- Bottom of the steel cabinet of an outdoor charcoal smoker. It joins the walls to the legs and carries the fire.
- Datum: middle of the cabinet in plan; heights from the walls' lower edge.
- Side walls: inner faces at x = ±199.2. Back wall: inner face at y = +178. All reach down to height 0 and are spot welded to the floor.
- Front posts end at height 20, where the floor's top must lie; their faces are at y = −178. The lower door seats there from height 3.4 upwards.
- Two fire rails stand on it. Each takes an M5 screw, driven from above, at x = ±152, y = −154.
- A sliding ash pan needs a smooth top.
- Each corner gets a leg bracket underneath, with two upright flanges 15 high to weld on. A foot pushes up with 166 N, 100 mm diagonally outside the corner.
- Up to 300 °C, fat, rain.
- 30,000 a year.

The floor has to offer welding faces on four sides and a door seat in front, so I make it a shallow pan turned upside down: 398.4 × 356, with 20 mm rims folded down. The side rims fit between the walls, and the front rim lies flush with the posts and closes the space under the opening. The leg brackets weld inside the rims, which carry the feet's load into the walls.

It is 1.0 mm DC01. The rails' screws need threads that nobody has to hold from below, so two M5 nuts are pressed into 6.4 mm holes. Their shanks are 0.9 long and would stand proud of 0.8 sheet.

At 30,000 a year a die blanks and pierces it in one stroke, and a brake folds the rims. All four fold the same way and stop short of the corners, which stay open and need no seam. Black heat-resistant powder goes on after welding, with the nuts plugged.

CAD program (OpenSCAD, mm):

```openscad
// Floor, drawn upside down: its top face is at z = 0, which lies at height 20 in the cabinet, and its rims rise to z = 20.

$fn = 96;

THIN = 0.8;
MEDIUM = 1.0;
CLINCH_5 = 6.4;  // holes of self-clinching nuts
WIDTH = 400;
DEPTH = 356;
FLOOR_Z = 20;
RAIL_FOOT_HOLE = [152, -154];
eps = 0.01;

// A rectangle that stands on y = 0, with its two bottom corners rounded.
module round_bottom(w, h, r) {
    hull() {
        for (s = [-1, 1])
            translate([s * (w / 2 - r), r])
                circle(r);
        translate([-w / 2, r])
            square([w, h - r]);
    }
}

// A bottom with bent walls on the two sides that run along Y, open at its ends.
module channel(w, l, h, t) {
    rotate([90, 0, 0])
        linear_extrude(height = l, center = true)
            difference() {
                round_bottom(w, h, 2 * t);
                translate([0, t])
                    round_bottom(w - 2 * t, h, t);
            }
}

// A bottom with four walls, by outer sizes.
module tray(w, l, h, t) {
    channel(w, l - 4 * t, h, t);
    rotate([0, 0, 90])
        channel(l, w - 4 * t, h, t);
}

difference() {
    tray(WIDTH - 2 * THIN, DEPTH, FLOOR_Z, MEDIUM);
    for (s = [-1, 1])
        translate([s * RAIL_FOOT_HOLE[0], RAIL_FOOT_HOLE[1], -eps])
            cylinder(d = CLINCH_5, h = MEDIUM + 2 * eps);
}
```
